Task: the steel part of a hand screw that locks a sliding post at a chosen height and carries its weight. Everything is measured from the post's axis.

- Post: round tube, 15 mm outside radius, 2 mm wall, with a row of 5 mm holes that paint narrows to 4.8 mm
- Fixed nut: M8 x 1.25, between 19 and 25.5 mm
- Nylon grip, moulded round the outer end: its hub covers 5.5 mm of shank below the keyed end and stops on the nut at 25.5 mm. The key may be 12 mm across and 5 mm deep
- The user sets the post by eye, so a hole may be 1.5 mm out of line
- Load: 126 N downwards at the hole
- The screw must not press on the post's paint
- It must come clear of the post in four turns
- One per stand, 20,000 stands a year

With the hub on the nut, the head's underside lies at 31 mm. An M8 shank 15 mm long then ends at 16 mm, 1 mm short of the post, so its shoulder never touches the paint.

From there a point 4.5 mm across goes on for 5.5 mm. Its first 3 mm are cylindrical and fill the whole wall, so the weight rests on a straight face: 126 N / 15.9 mm² = 8 MPa in shear. The last 2.5 mm is a cone down to 1.5 mm. It enters a 4.8 mm hole that is up to 1.65 mm out of line and draws it true.

The point reaches 4.5 mm into the post, and four turns withdraw it by 5 mm.

A 10 mm hexagon head, 4.5 mm high, keys into the grip. The stud is cold headed from C10C wire, thread rolled and zinc plated; the point is thinner than the thread's core, so it passes the nut.

The part in FreeCAD (millimetres):

```python
"""Index stud. Its cone draws an index hole into line, and its point carries the weight. Its shoulder stays off the tube."""

import math

import FreeCAD as App
import Part
from FreeCAD import Vector

outer_d = 38
inner_d = 30
boss_h = 6.5
short_hub = 12.5
stud_d = 8
point_d, point_l, cone_l, tip_d, shoulder_gap = 4.5, 5.5, 2.5, 1.5, 1  # the index stud's point
stud_af, stud_head_h, stud_cover = 10, 4.5, 2.5  # the head inside the knob
index_reach = outer_d / 2 + boss_h + short_hub  # from the pole's axis to the knobs' faces
index_stud_l = index_reach - stud_cover - stud_head_h - inner_d / 2 - shoulder_gap


def knob_stud(length):
    """M8, with z = 0 under its head."""
    corner_r = stud_af / 2 / math.cos(math.radians(30))
    corners = [
        Vector(corner_r * math.cos(math.radians(a)), corner_r * math.sin(math.radians(a)), 0)
        for a in range(0, 360, 60)
    ]
    head = Part.Face(Part.makePolygon(corners + corners[:1])).extrude(Vector(0, 0, stud_head_h))
    shank = Part.makeCylinder(stud_d / 2, length, Vector(0, 0, -length))
    return head.fuse(shank)


point_end = -index_stud_l - point_l
cone = Part.makeCone(tip_d / 2, point_d / 2, cone_l, Vector(0, 0, point_end))
point = Part.makeCylinder(point_d / 2, point_l - cone_l, Vector(0, 0, point_end + cone_l))

result = knob_stud(index_stud_l).multiFuse([point, cone]).removeSplitter()
Part.show(result)
```
